- A sheet hood on a label applicator needs support where its side wall stands away from the mounting plate.
- Datum: the plate's face. The plate is 6 mm thick, with an M4 tapped hole right through; nothing may stand out behind it.
- The hood wall's inner face is parallel to the plate, 56.5 mm away. It has a 4.5 mm hole on the same axis for an M4 x 8 screw, and is 1.5 mm thick.
- Load: a hand leaning on the hood, 50 N along the axis.
- Indoors and dry.
- One for each applicator, 200 a year.

This is a plain distance piece, turned from 8 mm bar in 6061-T6. Aluminium is light and strong enough: the push passes through the 8 mm body into its shoulder, and 50 N on the tapped end is only 1.3 MPa.

The body is 56.5 mm long, the full distance from plate to hood, so the screw pulls the hood against a solid end and doesn't bend it. At the plate end an M4 stud 6 mm long finishes flush with the back of the plate.

Next to the shoulder the stud is relieved to 3 mm over 1.5 mm. The thread can then run out there, and the 8 mm shoulder seats flat.

The other end is tapped M4, 8 mm deep. The hood screw uses 6.5 mm of that. Both ends have 0.5 mm chamfers.

The model, in build123d:

```python
"""Hood spacer."""

from build123d import *

UP = (Align.CENTER, Align.CENTER, Align.MIN)
DOWN = (Align.CENTER, Align.CENTER, Align.MAX)
PX = (1, 0, 0)
PY = (0, 1, 0)
PZ = (0, 0, 1)
PITCH = {2: 0.4, 3: 0.5, 4: 0.7, 5: 0.8, 6: 1}
SHEET = 1.5
BOX_RIGHT = 61
HOOD_LEFT = 3
SPACER_D, SPACER_CHAMFER, SPACER_RELIEF, SPACER_THREAD = 8, 0.5, (3, 1.5), 8
SPACER_L = BOX_RIGHT - HOOD_LEFT - SHEET
MOUNT_T = 6


def at(point, z=PZ, x=None):
    """A place whose z axis points along z."""
    return Location(Plane(point, x_dir=x or (PY if abs(z[0]) > 0.9 else PX), z_dir=z))


def rod(d, z0, z1, xy=(0, 0), mode=Mode.ADD):
    """Feature: a cylinder along z."""
    with Locations((*xy, min(z0, z1))):
        Cylinder(d / 2, abs(z1 - z0), align=UP, mode=mode)


def holes(places, d, depth, sink=None, bore=None):
    """Feature: holes that go down from each place, with a countersink's diameter or a counterbore's diameter and depth."""
    with Locations(*places):
        Cylinder(d / 2, depth, align=DOWN, mode=Mode.SUBTRACT)
        if sink:
            Cone(d / 2, sink / 2, (sink - d) / 2, align=DOWN, mode=Mode.SUBTRACT)
        if bore:
            Cylinder(bore[0] / 2, bore[1], align=DOWN, mode=Mode.SUBTRACT)


def tapped(places, d, depth, core=None):
    """Feature: blind threads, whose core holes run three pitches deeper."""
    holes(places, d, depth)
    holes(places, core or d - PITCH[d], depth + 3 * PITCH[d])


with BuildPart() as spacer:
    rod(SPACER_D, 0, SPACER_L)
    rod(4, -MOUNT_T, 0)
    rims = spacer.edges().filter_by(GeomType.CIRCLE).group_by(Axis.Z)
    chamfer(rims[0] + rims[-1], SPACER_CHAMFER)
    rod(4, -SPACER_RELIEF[1], 0, mode=Mode.SUBTRACT)
    rod(SPACER_RELIEF[0], -SPACER_RELIEF[1], 0)
    tapped([at((0, 0, SPACER_L))], 4, SPACER_THREAD)

result = spacer.part
```
